- This piece ends the base rotation of a robot arm. It rides under the turning shoulder and strikes a fixed pin at 171° either way from mid travel.
- Shoulder (cast aluminium): a slot 14 mm wide radially, 48 mm long and 10 mm deep, with 6 mm corners, centred 74.5 mm from the rotation axis. In its floor are two M5 threads, 34 mm apart along the slot.
- Pin: 12 mm steel at 31 HRC, also 74.5 mm from the axis, opposite the slot at mid travel. Its top is 1 mm below the slot's mouth, and the floor it stands in is 20 mm below that mouth.
- Below the mouth there is room between radii of 65 and 83 mm.
- Load: 2 kN from the drive. In a crash the pin bends at about 19 kN (estimate), and the dog must survive it.
- In an open well that coolant can reach and a drain empties; 10,000 a year.

At 171° the pin and dog are 9° apart, so their centres are 74.5 × sin 9° = 11.65 mm apart across the strike. With a 12 mm pin, the nose has to be 11.3 mm wide.

It hangs 7 mm below the slot and overlaps the pin by 6 mm. In a crash the pin leans away and bears on the tip, so 19 kN acts 7 mm from the nose's root: 133 N m on a section of 13.9 × 11.3 mm, or about 450 MPa. I use 42CrMo4 at 38 HRC, harder than the pin, so that a blow marks the pin and not the dog. The root has a 1 mm radius.

The foot fills the slot with 0.1 mm of play, so its end carries the blow into the casting at about 144 MPa and the screws keep it from tipping out. Their heads sink 5.4 mm, below the foot's face. The dog is milled from square bar in two set-ups, and a 0.5 mm chamfer eases it into the slot. Zinc keeps off rust.

The model, in OpenSCAD:

```openscad
// Stop dog, drawn upside down: z = 0 lies on the slot's floor, the slot's mouth is at z = 10 and the nose points up. x is radial, y runs along the slot.

$fn = 96;
eps = 0.5;

J1_TRAVEL = [-170, 170];
LEAD_IN = 0.5;
OVERRUN = 1;
J1_STOP_R = 74.5;
STOP_PIN = [12, 60];
// the slot for the dog's foot, and the play that comes off the foot
DOG_W = 14;
DOG_L = 48;
DOG_T = 10;
DOG_CORNER = 6;
DOG_PLAY = 0.1;
DOG_NOSE_H = 7;
DOG_SCREWS = [[0, 17], [0, -17]];
DOG_HEADS = 5.4;
DOG_HEAD_D = 9.5;
CLEAR_M5 = 5.5;

DOG_NOSE = round(10 * (2 * J1_STOP_R * sin(J1_TRAVEL[1] + OVERRUN) - STOP_PIN[0])) / 10;
DOG_ROOT = 1;

// A rounded rectangle, centred.
module oblong(w, h, r, grow = 0) {
    offset(r = r + grow)
        square([w - 2 * r, h - 2 * r], center = true);
}

module foot(grow = 0) {
    oblong(DOG_W - DOG_PLAY, DOG_L - DOG_PLAY, DOG_CORNER, grow);
}

// The foot's outline at full height, chamfered round the bottom.
module blank() {
    height = DOG_T + DOG_NOSE_H;
    hull() {
        linear_extrude(height)
            foot(-LEAD_IN);
        translate([0, 0, LEAD_IN])
            linear_extrude(height - LEAD_IN)
                foot();
    }
}

// What is cut away on both sides of the nose, with a rounded root.
module shoulders() {
    rotate([90, 0, 90])
        linear_extrude(2 * DOG_W, center = true)
            for (way = [1, -1])
                translate([way * (DOG_NOSE + DOG_L) / 2, DOG_T + DOG_NOSE_H])
                    oblong(DOG_L, 2 * DOG_NOSE_H, DOG_ROOT);
}

module screw_hole() {
    // screws
    translate([0, 0, -eps])
        cylinder(d = CLEAR_M5, h = DOG_T + eps);
    // screw heads
    translate([0, 0, DOG_T - DOG_HEADS])
        cylinder(d = DOG_HEAD_D, h = DOG_HEADS + eps);
}

difference() {
    blank();
    shoulders();
    for (at = DOG_SCREWS)
        translate(at)
            screw_hole();
}
```
